Design the contact band round the nose of a driverless reel carrier. A push anywhere on it must move it enough to open at least one of two cord switches; then it springs back.

Lengths are from the nose's flat face, heights from the floor.

- Its ends are screwed to the flanks, at ±925, 390 behind the face: M6 at 105 and 165 up.
- Springs and cords, at ±200, 85 up, hold its outer front 187 ahead of the face, with an M6 screw each.
- Guard rails on the flanks reach out to ±966, from 27 to 79 up, and end 153 behind the face. The band must be the wider of the two, but within ±1,150.
- A laser scanner, 36 ahead of the face on the centre line, sweeps 157 up and needs a free view of 65 degrees to each side.
- Floor contacts, 22 high, pass under the band 450 to the right.

We need 25 a year; any tool must stay under €2,000.

The band must bend under a push and come back, time after time, without splintering. Polycarbonate does that. At 25 a year I cut it from 5 mm sheet and bend it hot over a simple form, with no mould.

From its clamped ends the band flares out by 28 degrees on each side and turns the front corners with a 240 mm radius. That makes it 2,077 mm wide, 72 mm beyond the rails on each side, so an obstacle meets the band first.

It stands from 22 to 225 mm high, but is cut away at the front and toward the ends. Across the front a waist leaves only 45 to 125 mm, over ±540. The scanner looks over it, 75 degrees to each side, and the floor contacts pass below. Toward the ends everything under 84 mm is cut away, so the rails pass beneath.

The spring screws get 8 mm holes, because plastic moves with temperature; the clamped ends have 6.6. How far the front sags is to be tested.

CAD program (OpenSCAD, mm):

```openscad
// Bumper. A band that two springs hold out against the switches' cords; the side rails pass under its two ends.
//
// x is zero 748 behind the nose's flat face and grows toward the rear; z is zero on the floor. Right, seen toward the rear, is -y.

$fn = 96;
eps = 0.1;

SIDES = [-1, 1];  // right, left

HALF_W = 925;
LEG = 140;
BUMPER_T = 5;
BUMPER_Z0 = 22;
BUMPER_Z1 = 225;
BUMPER_NOTCH_Z = 84;
BUMPER_NOTCH_X = -545;
BUMPER_X0 = -325;
BUMPER_KINK_X = -425;
BUMPER_KINK_R = 60;
BUMPER_FLARE = 28;
BUMPER_FRONT = -935;
BUMPER_R = 240;
CLAMP_X = -358;
CLAMP_SCREW_Z = [105, 165];
// the band's front clears the scan plane and the floor contacts
WAIST_HALF = 540;
WAIST_END = 620;
WAIST_Z0 = 45;
WAIST_Z1 = 125;
WAIST_R = 30;
CORD_Y = 200;
CORD_Z = 85;

M6_CLEAR = 6.6;
PLASTIC_CLEAR = 8;

side = HALF_W + BUMPER_T;
wide = side + (BUMPER_KINK_X - BUMPER_FRONT) * tan(BUMPER_FLARE);

// The area inside the band's outer face, closed well behind the band's ends.
module envelope() {
    back = BUMPER_X0 + 2 * BUMPER_R;
    outer_r = BUMPER_R + BUMPER_T;
    offset(r = -BUMPER_KINK_R) offset(delta = BUMPER_KINK_R)
        offset(r = outer_r) offset(delta = -outer_r)
            polygon([
                [back, side], [BUMPER_KINK_X, side], [BUMPER_FRONT, wide],
                [BUMPER_FRONT, -wide], [BUMPER_KINK_X, -side], [back, -side]
            ]);
}

module band_section() {
    intersection() {
        difference() {
            envelope();
            offset(delta = -BUMPER_T) envelope();
        }
        translate([BUMPER_FRONT - 1, -wide])
            square([BUMPER_X0 - BUMPER_FRONT + 1, 2 * wide]);
    }
}

// The band's front as seen along x, narrowed between its two ends.
module waisted_front() {
    offset(r = -WAIST_R) offset(delta = WAIST_R)
        polygon([
            [-HALF_W, BUMPER_Z0], [-WAIST_END, BUMPER_Z0], [-WAIST_HALF, WAIST_Z0],
            [WAIST_HALF, WAIST_Z0], [WAIST_END, BUMPER_Z0], [HALF_W, BUMPER_Z0],
            [HALF_W, BUMPER_Z1], [WAIST_END, BUMPER_Z1], [WAIST_HALF, WAIST_Z1],
            [-WAIST_HALF, WAIST_Z1], [-WAIST_END, BUMPER_Z1], [-HALF_W, BUMPER_Z1]
        ]);
}

module waist_cut() {
    translate([BUMPER_FRONT - eps, 0, 0])
        rotate([90, 0, 90])
            linear_extrude(BUMPER_T + 2 * eps)
                difference() {
                    translate([-WAIST_END, BUMPER_Z0 - eps])
                        square([2 * WAIST_END, BUMPER_Z1 - BUMPER_Z0 + 2 * eps]);
                    waisted_front();
                }
}

module rail_notch(s) {
    x0 = (BUMPER_NOTCH_X - BUMPER_KINK_X) / cos(BUMPER_FLARE);
    translate([BUMPER_KINK_X, s * side, 0])
        rotate(-s * BUMPER_FLARE)
            translate([x0, -LEG, 0])
                cube([LEG - x0, 2 * LEG, BUMPER_NOTCH_Z]);
}

difference() {
    translate([0, 0, BUMPER_Z0])
        linear_extrude(BUMPER_Z1 - BUMPER_Z0)
            band_section($fn = 360);

    for (s = SIDES) {
        rail_notch(s);

        for (z = CLAMP_SCREW_Z)
            translate([CLAMP_X, s * (HALF_W + BUMPER_T / 2), z])
                rotate([90, 0, 0])
                    cylinder(d = M6_CLEAR, h = BUMPER_T + 2 * eps, center = true);

        translate([BUMPER_FRONT - eps, s * CORD_Y, CORD_Z])
            rotate([0, 90, 0])
                cylinder(d = PLASTIC_CLEAR, h = BUMPER_T + 2 * eps);
    }

    waist_cut();
}
```
